An armrest plate and a back post plate on our wheelchair stand side by side with a 14 mm gap, and three bolts on each side of the chair clamp them together. Something has to fill the gap at every bolt, so that the plates stay parallel and the joint does not bend when someone leans on the armrest.

Two of the bolts have a ground shank of 9 mm through the gap; the third is a plain M8 screw. All are tightened to about 15 kN. Slots in the post leave a flat land only 27 mm long round the closest bolt, and the armrest's eye at the lowest bolt is 24 mm across, so stay within 24 mm. We want a single part number for all six places on a chair, which makes 1,200 a year. It is used indoors and wiped down often.

The clamp force decides this piece: it loads the ring most, and it must keep the faces shut when someone pushes the armrest sideways.

- **Length:** 14 mm, faced square at both ends. Unequal lengths would skew the armrest, so this is the size to hold.
- **Bore:** 9.1 mm. It slips over the 9 mm shanks, and the M8 screw passes through as well, so one part serves all three bolts.
- **Outside:** 18 mm, inside the 24 mm limit. The ring's area is π/4 × (18² − 9.1²) = 189 mm², so 15 kN gives about 80 MPa. The bolts stand in a line up the post, so a sideways push on the armrest's front end, 470 mm ahead of them, bends the rings across their width. 200 N there makes 94 N·m, or 31 N·m a ring; over a section modulus of 535 mm³ that is 59 MPa at the edge. Together they make about 140 MPa, and 6061-T6 yields at 240. The faces would begin to part at about 270 N.
- **Edges:** a 0.3 mm chamfer keeps burrs from holding the faces apart. It runs round the outside and round both ends of the bore, since drilling and facing leave a burr there too. The face left between the chamfers runs from 9.7 to 17.4 mm across, or 164 mm²; there the clamp's 92 MPa and the 67 MPa of a 200 N push make about 160 MPa, still under 240.

It is turned and drilled from 6061-T6 bar, then faced to length. Slices of standard tube would have to match both diameters, and would still need facing. Tumbling and anodising finish it for daily wiping.

The part in CadQuery (millimetres):

```python
"""Post spacer."""

import cadquery as cq

PLAY, EDGE = 0.1, 0.3  # of a slip fit; a broken edge
LADDER_Y = (258, 268)
POST_Y = (224, 232)
ARMREST_Y = (246, LADDER_Y[0])
FITTED_D = 9


def spacer(outside, bore, length):
    return (
        cq.Workplane("XY")
        .circle(outside / 2)
        .circle(bore / 2)
        .extrude(length)
        .faces("<Z or >Z")
        .edges()
        .chamfer(EDGE)  # the bore, with both ends broken
    )


POST_SPACER = (18, FITTED_D + PLAY, ARMREST_Y[0] - POST_Y[1])

result = spacer(*POST_SPACER)
```
